Top lid for a fraction collector's case, which holds mains wiring. Datum: spindle axis at the case's rim; x right, y rear.

- Rim: 250 wide, y -125.5 to 143. An upstand 1.5 thick and 2.8 high runs inside it, 3.5 from the edge (4.5 in front).
- M3 countersunk screws from above: (46,-115), (±84,-24), (-46,130), (113,70).
- Bearing housings pass through: 40 across at (0,0), 22 at (93.0,103.3). Round the second, a foam washer presses up against the lid 4 mm above the rim.
- A drip tray stands on it 7 mm above the rim, on rings of radius 21.5 and 94. 2.9 mm tapping screws hold it, at radius 40, at 90, 215 and 325 degrees. Between the rings its floor is 9 mm higher. Its gate scar is at (0,21.6).

Tray, cover and spill weigh about 10 N. Buffer runs over the lid and must not enter. 600 a year.

The lid closes a space with mains wiring, so I use flame-retardant ABS. Moulding gives collar, bosses and rib in one shot.

It is a shallow tray upside down: 7 mm high, 3 mm thick on top, with drafted walls that drop over the case's upstand with 0.5 mm to spare. Water at the seam then meets the upstand before it can get in.

Five bosses with countersinks take the M3 screws and keep the heads just below the surface. Three more have 2.3 mm holes for the tapping screws. A ring-shaped rib stands under the tray's outer ring, where the weight comes down.

The housings get 0.6 mm of clearance all round. A collar 96 mm across and 6 mm high surrounds both the spindle's opening and the tray's screws, so liquid on the lid stays outside; 3 mm remains under the tray. The sprue's stub is inside this collar, out of sight. A relief 0.7 mm deep clears the tray's gate scar.

CAD program (CadQuery, mm):

```python
"""Deck."""

import math
import cadquery as cq

SEAM = 121.5  # where the deck lies on the case
DECK = 128.5
CASE_W = 250  # at the seam
CASE_REAR = 143
CASE_FRONT = -125.5  # top of the slope
DRAFT = 1
WALL = 3
SPRUE_D = 4.4
DECK_SPRUE_Y = -35  # its stub stands inside the collar, under the tray
GATE_RELIEF_D, GATE_RELIEF_H = 9, 0.7  # in the deck, clear of the scar of the tray's gate
DECK_BEVEL = 3
DECK_SINK = 6.8  # countersinks; the heads lie a little below the deck
DECK_COLLAR_D, DECK_COLLAR_T, DECK_COLLAR_H = 96, 1.8, 6  # round the spindle's opening and the tray's screws
CASE_POSTS = [(46, -115), (84, -24), (-84, -24), (-46, 130)]  # these screws go into posts inside the case
DECK_POST_AT = (113, 70)  # holds the deck down beside the post's seal
DECK_SCREWS = [*CASE_POSTS, DECK_POST_AT]
INSIDE_R = 1  # inside corners of the mouldings
HOUSING_D = 40
MODULE = 1
PINION_TEETH = 20
WHEEL_TEETH = 60
SECTOR_TEETH = 98
POST_NECK = 22
TRAY_FOOT_D = 190
TRAY_PCD = 80
TRAY_SCREW_ANGLES = (90, 215, 325)  # uneven, so that the tray fits one way only
POST_ANGLE = 48


def polar(r, angle, about=(0, 0)):
    return (about[0] + r * math.cos(math.radians(angle)), about[1] + r * math.sin(math.radians(angle)))


def tan(angle):
    return math.tan(math.radians(angle))


LAY_PITCH = MODULE * (PINION_TEETH + WHEEL_TEETH) / 2
POST_AT = polar(2 * LAY_PITCH + MODULE * (PINION_TEETH + SECTOR_TEETH) / 2, POST_ANGLE)
TRAY_SCREWS = [polar(TRAY_PCD / 2, a) for a in TRAY_SCREW_ANGLES]
TRAY_GATE_Y = HOUSING_D / 2 + 1.55  # under the tray's neck


def half_section(points):
    return cq.Workplane("XZ").polyline(points).close()


def deck_block():
    """The deck's outside, with the countersinks, the collar and the stub of the sprue."""
    height = DECK - SEAM
    outline = cq.Sketch().rect(CASE_W, CASE_REAR - CASE_FRONT).vertices().fillet(1.2)
    bevel = (
        cq.Workplane("YZ")
        .polyline([(CASE_FRONT - 1, height - 4 - 4 / DECK_BEVEL), (CASE_FRONT + 2 * DECK_BEVEL, height + 4), (CASE_FRONT - 1, height + 4)])
        .close()
        .extrude(CASE_W, both=True)
    )
    block = (
        cq.Workplane("XY", origin=(0, (CASE_REAR + CASE_FRONT) / 2, 0))
        .placeSketch(outline)
        .extrude(height, taper=1.5)
        .cut(bevel)
        .faces(">Z")
        .edges()
        .fillet(0.8)
    )
    block = (
        block.copyWorkplane(cq.Workplane("XY", origin=(0, 0, height)))
        .pushPoints(DECK_SCREWS)
        .cskHole(2 * 1.7, DECK_SINK, 90)
    )
    outer, inner, top, lean = DECK_COLLAR_D / 2, DECK_COLLAR_D / 2 - DECK_COLLAR_T, height + DECK_COLLAR_H, DECK_COLLAR_H * tan(DRAFT)
    collar = half_section([(inner, height), (outer, height), (outer - lean, top), (inner + lean, top)]).revolve(360, (0, 0, 0), (0, 1, 0))
    stub = cq.Solid.makeCone(SPRUE_D / 2, SPRUE_D / 2 - lean, DECK_COLLAR_H, pnt=cq.Vector(0, DECK_SPRUE_Y, height))
    gate_relief = cq.Solid.makeCone(
        GATE_RELIEF_D / 2 - GATE_RELIEF_H, GATE_RELIEF_D / 2, GATE_RELIEF_H, pnt=cq.Vector(0, TRAY_GATE_Y, height - GATE_RELIEF_H)
    )
    return block.union(collar).union(stub).cut(gate_relief)


depth = DECK - SEAM - WALL
holes = [((0, 0), HOUSING_D + 1.2), (POST_AT, POST_NECK + 1.2)]

# the rib under the tray's outer ring, and the bosses of all screws
rib = half_section(
    [(TRAY_FOOT_D / 2 - 1.7, 0), (TRAY_FOOT_D / 2 - 0.1, 0), (TRAY_FOOT_D / 2, depth), (TRAY_FOOT_D / 2 - 1.8, depth)]
).revolve(360, (0, 0, 0), (0, 1, 0))
bosses = cq.Workplane("XY").pushPoints(DECK_SCREWS + TRAY_SCREWS).eachpoint(cq.Solid.makeCone(3.4, 3.5, depth))
hollow = (
    cq.Workplane("XY", origin=(0, (CASE_REAR + CASE_FRONT) / 2 + 0.5, 0))
    .placeSketch(
        cq.Sketch().rect(CASE_W - 2 * WALL, CASE_REAR - CASE_FRONT - 2 * WALL - 1).vertices().fillet(2 * INSIDE_R)
    )
    .extrude(depth, taper=1.5)
    .cut(rib)
    .cut(bosses)
    .edges(">Z")
    .fillet(INSIDE_R)
)

deck = deck_block().cut(hollow).copyWorkplane(cq.Workplane("XY", origin=(0, 0, DECK - SEAM)))
for at, d in holes:
    deck = deck.pushPoints([at]).hole(d)
deck = deck.pushPoints(TRAY_SCREWS).hole(2 * 1.15)

result = deck
```
